Four fingers of a robotic hand each need a first segment. Datum: knuckle axis x; z along the finger, y toward its back; mm.
- Knuckle: fork 13 wide, lugs of 18.5 radius, 5 mm bolt. Its stop faces up at z 3, y 11–23.
- Fingertip: fork 13 wide, cheeks of 15 radius, on a 9 mm pin at y 4, z 53. Its stop faces down at z 57.
- Both joints bend 0–90° toward the palm, where the palm's edge lies 12 from the knuckle axis.
- A 0.5 mm string, up to 68 N, runs along the palm side at y −6.4. It bends only over ceramic eyelets: body 3 × 3, flange 4.4 × 1.
- Latex bands, 1.2 thick, hooked at 26 span: one to the palm's post at y 23, z −7, two to the tip's post at y 23, z 68.

Both neighbours are forks, so the segment is a tongue 12.4 mm wide, with 0.3 mm of play each side and a round end at each joint. Its back carries two flat shoulders, at z 3 and z 57, that meet the neighbours' stops when the finger is straight. Their edges are rounded to 1.5 mm because the latex is drawn over them when the finger bends.

A collar round the middle gives the finger its width and guides the string. It is cut back to 19.1 mm radius round the knuckle lugs and ends at z 37.5, just short of the tip's cheeks at 38. The string lies in a groove and passes the collar in a tunnel with an eyelet at each end, so it never rubs on plastic.

I print it in PLA, lying on its flat palm side, 9.5 mm from the axis. The layers then run lengthwise, along the pull of the string. The knuckle's bore is drilled to 5.4 mm.

CAD program (CadQuery, mm):

```python
"""Phalanx."""

import math
import cadquery as cq

PLAY = 0.3  # between printed faces
RUN = 0.4  # on the diameter of a printed pivot
BOND = 0.1  # a side, for glue
LEAD_IN = 0.5
FAR = 300  # length of a cut that goes right through
N20_H = 10
FRONT = 9.5  # from a digit's base joint to its palm side
FORK = 13
LUG_R = 18.5
BOLT_D = 5
BOLT_BORE = BOLT_D + RUN
TONGUE, TONGUE_R = FORK - 2 * PLAY, 10.6
GROOVE, GROOVE_DEPTH = 5.2, 4.6
STRING_Y = -6.4
EYE_D = 3
EYE_L = 3
EYE_FLANGE = 4.4
EYE_FLANGE_T = 1
EYE_SEAT, EYE_ROOM, EYE_WAY = EYE_D + 2 * BOND, EYE_FLANGE + RUN, EYE_L + EYE_FLANGE_T + LEAD_IN
HEEL_Z = 3  # the base joint's stop
HOOK_D, HOOK_HEAD, HOOK_H = 6, 8.5, 4.2  # posts for the elastics
ELASTIC, BAND_EDGE_R = 1.2, 1.5  # their section, and the radius of each edge that they bend over
HEAD_CHAMFER = 1.5
PIN_D = 9
SPINE, COLLAR_Z, SCOOP = 23, 19, LUG_R + 0.6
PIN_Y, PIN_Z, HEAD_R = 4, 53, 15
STOP_Z, HOOK_Z, TIP_HOOK_Z = 4, -7, 15
TIP_BANDS, SPAN = 2, 26
COLLAR = [(9, -14.5, 27.5, 15, 0.14), (37.5, -13, 24.2, 13.1, 0.14)]

half, collar_top = TONGUE / 2, COLLAR[-1][0]
stop = PIN_Z + STOP_Z


def block(x, y, z):
    """A box between three pairs of limits."""
    return (
        cq.Workplane("XY")
        .box(x[1] - x[0], y[1] - y[0], z[1] - z[0], centered=False)
        .translate((x[0], y[0], z[0]))
    )


def bore(d, y, z):
    """A hole across the tongue with a lead-in at both ends."""
    r = d / 2
    return (
        cq.Workplane("XY", origin=(0, y, z))
        .polyline([
            (-half, 0), (-half, r + LEAD_IN), (-half + LEAD_IN, r),
            (half - LEAD_IN, r), (half, r + LEAD_IN), (half, 0),
        ])
        .close()
        .revolve(360, (0, 0), (1, 0))
    )


def u_slot(d, z0, z1, reach=N20_H):
    """A round-bottomed slot along z, open toward -y."""
    slot = cq.Workplane("XY", origin=(0, STRING_Y, z0)).circle(d / 2).extrude(z1 - z0)
    return slot.union(block((-d / 2, d / 2), (STRING_Y - reach, STRING_Y), (z0, z1)))


def hook(z, root, bands=1):
    """A post for a set of elastics, standing toward +y on a foot that reaches down by root."""
    neck, top = bands * ELASTIC + 0.4, HOOK_H + (bands - 1) * ELASTIC
    return (
        cq.Workplane("XY", origin=(0, SPINE, z))
        .polyline([
            (0, -root), (HOOK_D / 2, -root), (HOOK_D / 2, neck),
            (HOOK_HEAD / 2, neck + (HOOK_HEAD - HOOK_D) / 2), (HOOK_HEAD / 2, top), (0, top),
        ])
        .close()
        .revolve(360, (0, 0), (0, 1))
    )


def swell(v):
    return math.copysign(abs(v) ** 0.68, v) if abs(v) > 1e-9 else 0


def section(z, front, back, half, taper):
    """A digit's section: a full oval, narrower toward the palm side."""
    turns = [math.radians(a + 90 * q) for q in range(1, 5) for a in (0, 14, 45, 76)]
    points = [
        cq.Vector(
            half * swell(math.cos(t)) * (1 + taper * swell(math.sin(t))),
            (front + back) / 2 + (back - front) / 2 * swell(math.sin(t)),
            z,
        )
        for t in turns
    ]
    edge = cq.Edge.makeSpline(points, periodic=True, parameters=list(range(len(points) + 1)))
    return cq.Wire.assembleEdges([edge])


def tongue_end(y, z, radius, edge):
    """A round end about x, its edges broken to lead it into a fork."""
    return (
        cq.Workplane("YZ", origin=(-half, y, z))
        .circle(radius)
        .extrude(TONGUE)
        .edges("%CIRCLE")
        .chamfer(edge)
    )


# collar, flared into a hood at the back, with a channel for the elastics; it is cut back round the lugs that it swings over
piece = (
    cq.Workplane(obj=cq.Solid.makeLoft([section(*row) for row in COLLAR]))
    .cut(block((-half, half), (SPINE, FAR), (-FAR, FAR)))
    .cut(cq.Workplane("YZ", origin=(-FAR, 0, 0)).circle(SCOOP).extrude(2 * FAR))
    .cut(block((-FAR, FAR), (-FAR, 0), (COLLAR_Z - FAR, COLLAR_Z)))
)

# tongue, with a stop at each end of its back
web = (
    cq.Workplane("YZ", origin=(-half, 0, 0))
    .polyline([(-FRONT, 0), (0, 0), (0, HEEL_Z), (SPINE, HEEL_Z), (SPINE, stop), (-FRONT, stop)])
    .close()
    .extrude(TONGUE)
    .edges("|X")
    .edges(">Y")
    .fillet(BAND_EDGE_R)
)
piece = (
    piece.union(tongue_end(0, 0, TONGUE_R, LEAD_IN))
    .union(tongue_end(PIN_Y, PIN_Z, HEAD_R, HEAD_CHAMFER))
    .union(web)
    .cut(block((-FAR, FAR), (-FAR, -FRONT), (-FAR, FAR)))  # flat palm side
    .union(hook(HOOK_Z + SPAN, 1))
    .union(hook(PIN_Z + TIP_HOOK_Z - SPAN, 1, TIP_BANDS))
)

# the string's grooves, its tunnel through the collar, and room at each end to lay an eyelet in
for z0, z1 in ((-TONGUE_R, COLLAR_Z - 1), (collar_top, FAR)):
    groove = (
        cq.Workplane("XY", origin=(0, -FRONT, z0))
        .rect(GROOVE, 2 * GROOVE_DEPTH)
        .extrude(z1 - z0)
        .edges("|Z")
        .fillet(1.5)
    )
    piece = piece.cut(groove)
piece = piece.cut(
    cq.Workplane("XY", origin=(0, STRING_Y, COLLAR_Z - 1))
    .circle(EYE_SEAT / 2)
    .extrude(collar_top - (COLLAR_Z - 1))
)
for z in (COLLAR_Z - 1 - EYE_WAY, collar_top):
    piece = piece.cut(u_slot(EYE_ROOM, z, z + EYE_WAY))

piece = piece.cut(bore(BOLT_BORE, 0, 0)).cut(bore(PIN_D + RUN, PIN_Y, PIN_Z))

result = piece
```
